Under each foot of a 35 kg walking robot goes a replaceable tread that grips dry indoor floors and softens the step, with 400 N on one foot and about 1,000 N on landing. It is bonded to a flat aluminium plate, 198 × 68 mm, and to the rim of a rubber shoe round that plate; from the ankle axis the rim runs from x = −66 to 139, and its half outline has corners at (−66, 29.5), (77.5, 38.5) and (139, 24.4), rounded by 26.5, 143.5 and 22.2 mm. In front of x = 85 the shoe's toe bumper stands 0.8 mm outside that rim, just above the tread. The ankle's height allows up to 6 mm, and 8,000 are needed a year.

A flat pad needs no mould. I cut it from natural rubber strip with a steel-rule die, which is cheap to make and to replace. Natural rubber grips dry floors well and bonds to both plate and shoe.

The pad follows the shoe's rim, 205 mm long and 75 wide, so no edge of it stands out to catch on a carpet, and it covers the joint between plate and shoe. Only the shoe's toe bumper overhangs it, by 0.8 mm. The outline is the same on both sides of its middle line, so one die serves left and right.

I make it 4 mm thick. Standing on one foot loads it with only about 400 N / 13,200 mm² = 0.03 MPa, so it hardly sinks and the ankle's control stays crisp. Both faces are plain: on a dry floor a tread pattern would only collect dirt.

The model, in OpenSCAD:

```openscad
// Sole. x = 0 lies under the ankle axis, z = 0 is the underside, on the floor.
// The z values in SHOE_ROWS count from the ankle's roll axis, 35.5 above the floor.

$fn = 360;

PAD = 4;
WELT = -21;
SHOE_ROWS = [[WELT, -66, 139, 32.5, 37]];  // z, heel, toe, half widths there

function unit(v) = v / norm(v);

// The points of an arc that rounds the corner here, between its neighbours.
function arc(before, here, after, radius) =
    let (
        back = unit(before - here),
        on = unit(after - here),
        half = acos(back * on) / 2,
        centre = here + unit(back + on) * radius / sin(half),
        start = here + back * radius / tan(half) - centre,
        from = atan2(start.y, start.x),
        turn = 180 - 2 * half,
        steps = ceil($fn * turn / 360)
    )
    [for (i = [0 : steps]) centre + radius * [cos(from + turn * i / steps), sin(from + turn * i / steps)]];

// A closed convex outline of corners [x, y, radius], counterclockwise.
function rounded(corners) =
    let (n = len(corners), p = [for (c = corners) [c.x, c.y]])
    [for (k = [0 : n - 1]) each arc(p[(k + n - 1) % n], p[k], p[(k + 1) % n], corners[k][2])];

// The outline of a foot.
function last(heel, toe, back, front) =
    let (half = [
        [heel, back - 3, back - 6],
        [0.3 * heel + 0.7 * toe, front + 1.5, 0.7 * (toe - heel)],
        [toe, 0.66 * front, 0.6 * front]
    ])
    concat([for (c = half) [c.x, -c.y, c[2]]], [for (k = [2 : -1 : 0]) half[k]]);

row = SHOE_ROWS[0];
SOLE_OUTLINE = last(row[1], row[2], row[3], row[4]);

module sole() {
    linear_extrude(PAD)
        polygon(rounded(SOLE_OUTLINE));
}

sole();
```
